A wafer retainer in a clean pod stands on the pod's door through this wheel, and moves 8.4 mm across the door each time the pod opens or closes. The retainer's foot has a notch 11 mm wide and 9.5 mm high, open toward the door, with a snap clip on each side: 3.3 mm bores, 4 mm long, centred 7.5 mm either side of the middle. The bores' axis is 6 mm below the notch's top, and 4.5 mm above the door when the pod is shut. The load is about 4 N. It must roll without grease and leave no dust near the wafers, and static charge should not build up on it. 5,000 a year.

Rolling in place of sliding is the whole purpose, so the wheel and its axle are one piece that turns freely in the clips. The height above the door fixes the diameter at 9 mm. The 3 mm axle has 0.3 mm of play in its bores and is 20 mm long, just past the clips' outer faces.

Between the clips there are two treads, each 3.2 mm wide, with the bare axle between them. They stand the retainer on two tracks, and keep every section close to 3 mm thick, which a solid 10 mm roller would not. The treads' edges are rounded. Over the 8.4 mm of travel the wheel turns about 107 degrees.

Conductive PEEK wears little when dry and drains charge. It is injection moulded in a hot tool, parted through the axis.

The model, in build123d:

```python
"""Wheel. Two treads on one axle, along x."""

from build123d import *

WHEEL_D, WHEEL_W, TREAD_W, AXLE_D, AXLE_X = 9, 10, 3.2, 3, 10

outer, inner, r = WHEEL_W / 2, WHEEL_W / 2 - TREAD_W, WHEEL_D / 2
with BuildPart() as wheel:
    with BuildSketch() as section:
        Polygon((0, 0), (AXLE_X, 0), (AXLE_X, AXLE_D / 2), (outer, AXLE_D / 2), (outer - 0.2, r), (inner + 0.2, r), (inner, AXLE_D / 2), (0, AXLE_D / 2), align=None)
        fillet(section.vertices().group_by(Axis.Y)[-1], 0.6)
        mirror(about=Plane.YZ)
    revolve(axis=Axis.X)

result = wheel.part
```
